A child of three drives this screw with a plastic screwdriver. Four keep a toy truck's wheels on and two hold its rear body to the deck: 360,000 a year.

- Screwdriver: needs a cross slot 8 mm long, 1.6 mm wide and 3 mm deep.
- Thread to fit: a 7.0 mm bore with a single ridge, 0.8 of a turn, pitch 2.5 mm, crest 5.1 mm across, centred 5.5 mm below the seat.
- At a wheel, the seat is the end of a 9.5 mm stub. The hub round it has a 9.8 mm bore, lies 0.2 mm lower and must stay free.
- Head room: 14.5 mm across, and 5.6 mm high to stay inside the wheel's face.
- A strong child may force it with 0.35 N m.

The head has to keep the wheel on without gripping it. A 13.6 mm flange bears on the stub and overlaps the 9.8 mm hub bore by 1.9 mm all round, while the 0.2 mm step leaves the hub free.

The thread is coarse and deep, 6.5 mm over a 4.7 mm root, so that it finds the single ridge easily and seats in about two turns. The shank is 9 mm long with a chamfered tip. A 2.2 mm core keeps its wall even. Forced with 0.35 N m, the root section sees 350 N mm / 19.4 mm³ = 18 MPa in shear, which ABS stands as a short overload.

It is moulded in ABS. The mould splits along the axis, through two corners of the hexagonal head, so the outside thread releases without unscrewing. One slide forms the cross and another the hollow. The domed top ends 5.3 mm above the seat.

The model, in build123d:

```python
"""Play screw."""

import functools
import math
from build123d import *

DRAFT = 1.0  # degrees
THREAD_D, THREAD_ROOT, PITCH, SHANK, SHANK_CORE = 6.5, 4.7, 2.5, 9.0, 2.2
THREAD_BORE = 7.0
GROOVE = [(THREAD_ROOT / 2, -0.4), (3.35, -0.9), (3.35, 0.9), (THREAD_ROOT / 2, 0.4)]
FLANGE_D, FLANGE_H, HEX_FLATS, HEX_TOP, DOME_D, DOME_TOP = 13.6, 1.4, 10.0, 4.3, 9.4, 5.3
CROSS_L, CROSS_W, CROSS_DEPTH = 8.0, 1.6, 3.0


def turned(length, degrees):
    return length * math.cos(math.radians(degrees)), length * math.sin(math.radians(degrees))


def taper(depth, degrees):
    return depth * math.tan(math.radians(degrees))


ADD = Mode.ADD
CUT = Mode.SUBTRACT


def plane(axis, level):
    origin, across, normal = {"X": ((level, 0, 0), (0, 1, 0), (1, 0, 0)), "Y": ((0, level, 0), (1, 0, 0), (0, -1, 0)),
                              "Z": ((0, 0, level), (1, 0, 0), (0, 0, 1))}[axis]
    return Plane(origin, across, normal)


def outline(corners, inset=0):
    """The face inside the corners, its sides moved in by inset and its corners rounded."""
    points = [Vector(*c[:2]) for c in corners]
    sense = math.copysign(1, sum(a.cross(b).Z for a, b in zip(points, points[1:] + points[:1])))
    runs = []
    for k, corner in enumerate(corners):
        come, go = (points[k] - points[k - 1]).normalized(), (points[(k + 1) % len(points)] - points[k]).normalized()
        turn = math.atan2(come.cross(go).Z * sense, come.dot(go))
        inward = Vector(0, 0, sense).cross(come + go).normalized()
        tip = points[k] + inward * (inset / math.cos(turn / 2))
        radius = corner[2] - inset * math.copysign(1, turn) if len(corner) > 2 and corner[2] else 0
        reach, sag = radius * math.tan(abs(turn) / 2), math.copysign(radius * (1 / math.cos(turn / 2) - 1), turn)
        runs.append([tip - come * reach, tip + inward * sag, tip + go * reach] if radius > 0.15 else [tip])
    edges = []
    for before, run in zip(runs[-1:] + runs, runs):
        edges += [Edge.make_line(before[-1], run[0])] + ([Edge.make_three_point_arc(*run)] if len(run) > 1 else [])
    return Face(Wire(edges))


def prism(axis, corners, start, end, slope=DRAFT, inset=0, bevel=0, edge=0):
    """An outline extruded along an axis from start to end, narrowing by its draft, with the far edges bevelled or rounded."""
    foot, way = plane(axis, start), (plane(axis, end).origin - plane(axis, start).origin).normalized()
    with BuildPart() as part:
        extrude(foot * outline(corners, inset), abs(end - start), way)
        if slope:
            draft([f for f in part.faces() if abs(f.normal_at().dot(way)) < 0.5], Plane(foot.origin, z_dir=way), slope)
        far = part.faces().sort_by(Axis((0, 0, 0), way))[-1].edges()
        if bevel:
            chamfer(far, bevel)
        if edge:
            fillet(far, edge)
    return part.part


def rod(axis, at, d, start, end, slope=DRAFT, lead=0, mouth=0):
    """A round pin that narrows from start to end; lead chamfers its tip, and mouth flares its root."""
    length, foot = abs(end - start), plane(axis, start)
    tip = d / 2 - taper(length, slope)
    root = [(d / 2 + mouth, 0), (d / 2, mouth)] if mouth else [(d / 2, 0)]
    nose = [(tip, length - lead), (tip - lead, length)] if lead else [(tip, length)]
    with BuildPart() as part:
        revolve(Plane.XZ * outline([(0, 0), *root, *nose, (0, length)]), Axis.Z)
    way = plane(axis, end).origin - foot.origin
    return Plane(foot.from_local_coords(at), foot.x_dir, way.normalized()) * part.part


def both(solid):
    return [solid, solid.mirror(Plane.XZ)]


def pad(*sizes, mode=ADD, twin=False, **options):
    """Adds a drafted extrusion to the part that is being built; twin repeats it on the other side of y = 0."""
    add(both(prism(*sizes, **options)) if twin else prism(*sizes, **options), mode=mode)


def boss(*sizes, mode=ADD, twin=False, **options):
    add(both(rod(*sizes, **options)) if twin else rod(*sizes, **options), mode=mode)


bore = functools.partial(boss, mode=CUT)


def helical(section, turns):
    """A section (radius, height) swept along the play thread's helix, from z = 0 up."""
    path = Wire([Edge.make_helix(PITCH, PITCH * turns, section[0][0])])
    return Solid.sweep(Plane.XZ * outline(section), path, is_frenet=True)


def cross_recess(top, length, width, depth):
    with BuildSketch(Plane.XY.offset(top)) as cross:
        Rectangle(length, width)
        Rectangle(width, length)
    extrude(cross.sketch, -depth, mode=CUT)


def threaded_shank(length):
    with BuildPart() as shank:
        boss("Z", (0, 0), THREAD_D, 0, -length, 0, lead=0.8)
        for turn in range(-1, math.ceil(length / PITCH)):
            add(Pos(Z=turn * PITCH - length) * helical(GROOVE, 1), mode=CUT)
    return shank.part


with BuildPart() as screw:
    add(threaded_shank(SHANK))
    r = FLANGE_D / 2
    flange = [(0, 0), (THREAD_BORE / 2, 0), (r, taper(r - THREAD_BORE / 2, 2)), (r, FLANGE_H - 0.1, 0.3), (0, FLANGE_H + 0.3)]
    revolve(Plane.XZ * outline(flange), Axis.Z)
    corners = [(*turned(HEX_FLATS / math.sqrt(3), 60 * k), 0.5) for k in range(6)]
    pad("Z", corners, FLANGE_H - 0.2, HEX_TOP, edge=0.25)
    dome = [(0, HEX_TOP), (DOME_D / 2, HEX_TOP), (DOME_D / 2 - 0.3, DOME_TOP - 0.4, 0.4), (2, DOME_TOP, 8), (0, DOME_TOP)]
    revolve(Plane.XZ * outline(dome), Axis.Z)
    cross_recess(DOME_TOP, CROSS_L, CROSS_W, CROSS_DEPTH)
    bore("Z", (0, 0), SHANK_CORE, -SHANK, 0.5)

result = screw.part
```
